Where the upper arms of a scissor lift table cross, the outer pair must turn against the inner pair. This is the shaft for that crossing.

- The inner pair is welded to a tube 244 mm long. A lined bush sits flush in each end, with 25 mm bore and 20 mm length.
- The outer arms are 10 mm plate, with their inner faces 246 mm apart. Their bores can be made to suit, up to 25 mm.
- The shaft must turn with the outer arms, so that all movement takes place in the lined bushes, and must keep the arms at their spacing.
- At lift-off each outer arm loads the shaft with 19 kN across its axis. Nothing may yield at 1.5 times that.
- The bushes run dry, so the shaft needs a smooth running surface.

2,000 tables a year, one shaft in each.

The load acts 16 mm outside the middle of each bush, so the shaft between the bushes bends with 19,000 x 16 = 304,000 Nmm. On the 24.9 mm body that is 200 MPa, or 300 MPa in the overload case. I choose quenched and tempered 42CrMo4, which has ample reserve, and grind the body for the bushes.

The ends step down to 20.04 mm and are pressed into 20 mm bores in the arms. The press fit makes the shaft turn with them. The steps, 246 mm apart, are shoulders that set the arms' spacing and leave 1 mm beside each end of the tube.

A press fit alone could creep, so a circlip groove outside each arm, 19 mm in diameter, keeps the arm on. The shaft goes 5 mm beyond the arms to back up the groove. It is sawn from bar, turned at both ends, ground and blackened.

The model, in CadQuery:

```python
"""Centre shaft. The upper outer arms are pressed onto its ends, and it turns with them in the bushes of the cross tube."""

import cadquery as cq

BAR = 10
SHAFT = 25
PIN = 20
PLAY = 0.1
END_PLAY = 0.3
PRESS = 0.04
EDGE = 0.5
PIN_TAIL = 5
GROOVES = {PIN: (19, 1.3)}  # diameter and width, DIN 471
INSIDE = 123
UPPER_OUTSIDE = INSIDE + BAR

root, width = GROOVES[PIN]
at = UPPER_OUTSIDE + END_PLAY
end = UPPER_OUTSIDE + PIN_TAIL

result = (
    cq.Workplane("XY")
    .circle((PIN + PRESS) / 2)
    .extrude(end, both=True)
    .faces("<Z or >Z")
    .edges()
    .chamfer(EDGE)
    .union(cq.Workplane("XY").circle((SHAFT - PLAY) / 2).extrude(INSIDE, both=True))
)

for z in (at, -at - width):
    groove = (
        cq.Workplane("XY", origin=(0, 0, z))
        .circle(SHAFT / 2)
        .circle(root / 2)
        .extrude(width)
    )
    result = result.cut(groove)
```
